- Carry a tactile sensor on the ball of a robot thumb, and round off the metal link behind it. 40 a year.
- Datum: the link's base hinge, along x; z along the link, y to its back.
- The link offers an outer corner: side face at x −9.5, front face at y −6. The cheek's inner face is at x −5.7, with an open channel beyond it.
- Sensor: 10 mm square, 6.4 mm thick, centred at z 15, facing halfway between front and side. Its five wires must reach the channel.
- The base hinge's inner part swings within x ±5.2 at 8.4 mm radius. Fully bent, 55 degrees from open and 48 from straight, a hub of 9.6 mm radius comes up against this piece; its axis passes 14 mm from the base hinge and is rolled 60 degrees. A link 1.5 mm thick, at x −1.5, moves out to y −8.3 near the hinge.
- A grasped object presses on the sensor with up to 10 N.

The sensor looks out at 45 degrees from a square corner, so its carrier has to sit astride that corner. The shape is a dome with several hollows, which I laser-sinter in PA12 and glue on.

The dome is 21 mm across at its base and has a 17 mm flat on top. A 10.2 mm square pocket, 0.5 mm deep, locates the sensor; its diagonal of 14.4 mm would just fit a 15 mm flat. That would leave a rim of only 0.3 mm at its corners and outside the wires' slot, and the slot's own corners, 7.7 mm from the middle, would break through. Laser sintering wants about 0.7 mm; the 17 mm flat leaves nearly 0.8 mm at the slot's corners and more elsewhere. About 1.7 mm of nylon lies between pocket and metal corner, so a 10 N press goes almost straight into the link. A smaller dome runs on toward the hinge as a heel.

Two faces cut to the corner fix the piece in two directions. A key 0.8 mm high behind the cheek's inner edge keeps it from sliding off sideways while the glue sets. Nothing stops it along z, and 0.4 mm toward the hinge uses up the gap at the hub, so I glue it in a jig that locates on the link's base hinge and in the pocket. It holds the pocket's centre at z 15, within 0.2 mm, which leaves at least half of that gap.

The rest is clearance: 0.5 mm round the hinge's swinging part, 0.3 mm round the hub at full bend, a slot for the link, and a way for the wires from the pocket into the channel.

The part in build123d (millimetres):

```python
"""Thumb ball."""

import math
from build123d import *

END_PLAY = 0.1
CLEAR = 0.3
BUSH_FLANGE_T = 0.4
CHEEK = 2.3
TONGUE = 10.4
WIDE_TONGUE = 13.4
GAP, WIDE_GAP = (t + 2 * (BUSH_FLANGE_T + END_PLAY) for t in (TONGUE, WIDE_TONGUE))
WIDE_FORK = WIDE_GAP + 2 * CHEEK
LOBE_R = 2.3
THUMB_OFFSET = 14
THUMB_ROLL = 60  # so that it curls up to the index and middle fingertips
THUMB_REST = (-7, 3, -7)
THUMB_ANCHOR = (6.1, 189)
THUMB_BASE_FLEXION = 55
CARRIER_ENDS = (-9, 7.5)
THUMB_BODY_Y = (-6, 5)
BALL_TURN, BALL_BASE = -45, 5
BALL_D, BALL_AT, BALL_H, BALL_FLAT_D, HEEL_D, HEEL_AT = 21, 15, 8.2, 17, 15, 4.5
MODULE = 0.7
TEETH = 22
WHEEL_W = 4.5
WHEEL_D = MODULE * (TEETH + 2)
GUARD_R = WHEEL_D / 2 + 1.2
PAD, FOIL_T, CORE_T, SOLID_T, SEAT, SEAT_DEPTH = 10, 0.2, 4, 2, 10.2, 0.5
PAD_T = CORE_T + SOLID_T + 2 * FOIL_T
TAIL_SLOT = (5.6, 4.4)
X, Y, Z = Vector(1, 0, 0), Vector(0, 1, 0), Vector(0, 0, 1)
ADD = Mode.ADD
CUT = Mode.SUBTRACT
FAR = 120


def point(place, x=0, y=0, z=0):
    return (place * Pos(x, y, z)).position


def way(place, direction):
    return point(place, *direction) - place.position


def belt(*stops):
    """The outline that a taut belt takes, anticlockwise, round (u, v, radius); a negative radius is hollow, none is a corner."""
    stops = [(Vector(*s[:2]), s[2] if len(s) > 2 else 0) for s in stops]
    spans = []
    for (a, ra), (b, rb) in zip(stops, stops[1:] + stops[:1]):
        lean = math.degrees(math.acos(max(-1, min(1, (ra - rb) / (b - a).length))))
        out = (b - a).normalized().rotate(Axis.Z, -round(lean, 4))
        spans.append((a + out * ra, b + out * rb, out.rotate(Axis.Z, 90)))
    with BuildSketch(mode=Mode.PRIVATE) as sketch:
        with BuildLine():
            for (start, end, heading), (onward, _, _) in zip(spans, spans[1:] + spans[:1]):
                if (end - start).length > 1e-5:
                    Line(start, end)
                if (onward - end).length > 1e-5:
                    TangentArc(end, onward, tangent=heading)
        make_face()
    return sketch.sketch


def outline(*corners, r=0):
    """A polygon through (u, v) or (u, v, fillet radius)."""
    if sum(a[0] * b[1] - a[1] * b[0] for a, b in zip(corners, corners[1:] + corners[:1])) < 0:
        corners = corners[::-1]
    stops = []
    for before, corner, after in zip(corners[-1:] + corners[:-1], corners, corners[1:] + corners[:1]):
        at, radius = Vector(*corner[:2]), corner[2] if len(corner) > 2 else r
        back, on = (Vector(*before[:2]) - at).normalized(), (Vector(*after[:2]) - at).normalized()
        centre = at + (back + on).normalized() * radius / math.sin(math.radians(back.get_angle(on)) / 2) if radius else at
        stops.append((centre.X, centre.Y, math.copysign(radius, on.cross(back).Z)))
    return belt(*stops)


def rect(u0, u1, v0, v1, r=0):
    return outline((u0, v0), (u1, v0), (u1, v1), (u0, v1), r=r)


def band(width, v0, v1, r=0):
    return rect(-width / 2, width / 2, v0, v1, r)


def disc(u, v, radius):
    with BuildSketch(mode=Mode.PRIVATE) as sketch:
        with Locations((u, v)):
            Circle(radius)
    return sketch.sketch


def along_x(sketch, x0, x1, mode=ADD):
    """Extrudes a sketch drawn in (y, z)."""
    extrude(Plane.YZ.offset(x0) * sketch, x1 - x0, dir=X, mode=mode)


def along_y(sketch, y0, y1, mode=ADD):
    """Extrudes a sketch drawn in (x, z)."""
    extrude(Plane.XZ.offset(-y0) * sketch, y1 - y0, dir=Y, mode=mode)


def along_z(sketch, z0, z1, mode=ADD, place=Location()):
    """Extrudes a sketch drawn in (x, y)."""
    extrude(place * Pos(0, 0, z0) * sketch, z1 - z0, dir=way(place, Z), mode=mode)


def turned(sketch, mode=ADD, place=Location()):
    """Revolves a sketch drawn in (radius, z)."""
    revolve(place * (Plane.XZ * sketch), Axis(place.position, way(place, Z)), mode=mode)


def pad_seat(place, depth):
    """The pocket that locates a pad, and the slot for its wires."""
    along_z(band(SEAT, -SEAT / 2, SEAT / 2), 0, PAD_T, CUT, place)
    along_z(band(TAIL_SLOT[0], -(PAD + TAIL_SLOT[1]) / 2, -(PAD - TAIL_SLOT[1]) / 2), -depth, PAD_T, CUT, place)


def lathe_sketch(profile):
    with BuildSketch(mode=Mode.PRIVATE) as sketch:
        with BuildLine():
            corners = [(0, profile[0][1]), *profile, (0, profile[-1][1])]
            for a, b in zip(corners, corners[1:] + corners[:1]):
                RadiusArc(a[:2], b[:2], b[2]) if len(b) > 2 else Line(a[:2], b)
        make_face()
    return sketch.sketch


BALL = Rot(0, 0, BALL_TURN) * Pos(0, -BALL_BASE, 0) * Rot(90, 0, 0) * Rot(0, 0, 90)  # it sits astride a cheek of the link; x runs along the thumb
BALL_PAD = BALL * Pos(BALL_AT, 0, BALL_H - SEAT_DEPTH)

face = THUMB_BODY_Y[0]
bent = Rot(-THUMB_REST[0] - THUMB_BASE_FLEXION, 0, 0) * Pos(0, 0, -THUMB_OFFSET) * Rot(0, 0, -THUMB_ROLL) * Rot(0, 90, 0)
with BuildPart() as ball:
    turned(lathe_sketch([(BALL_FLAT_D / 2, BALL_H), (BALL_D / 2, 0, 13)]), place=BALL * Pos(BALL_AT, 0, 0))
    turned(lathe_sketch([(2, BALL_H - 1), (HEEL_D / 2, 0, 7.5)]), place=BALL * Pos(HEEL_AT, 0, 0))
    along_z(rect(-WIDE_FORK / 2, FAR, face, FAR), -FAR, FAR, CUT)
    along_y(rect(CLEAR / 2 - GAP / 2, -3, BALL_AT + 4, BALL_AT + 9, 0.5), face, face + 0.8)  # key behind the cheek; along z, a jig holds the piece while the glue sets
    along_x(disc(0, 0, THUMB_ANCHOR[0] + LOBE_R + 0.5), -GAP / 2, GAP / 2, CUT)  # the hinge's inner part swings here
    along_z(disc(0, 0, GUARD_R + CLEAR), CARRIER_ENDS[0], CARRIER_ENDS[1] + WHEEL_W + 2, CUT, bent)  # and, fully bent, the hub
    along_x(outline((0, 0), (face - 2, 0), (face - 1.5, 5), (face + 1, BALL_AT + 2)), -3, 0, CUT)  # and the 1.5 mm link
    pad_seat(BALL_PAD, 4)
    along_y(rect(-GAP / 2, -2, BALL_AT - TAIL_SLOT[0] / 2, BALL_AT + TAIL_SLOT[0] / 2), face - 4.8, face, CUT)  # wire way

result = ball.part
```
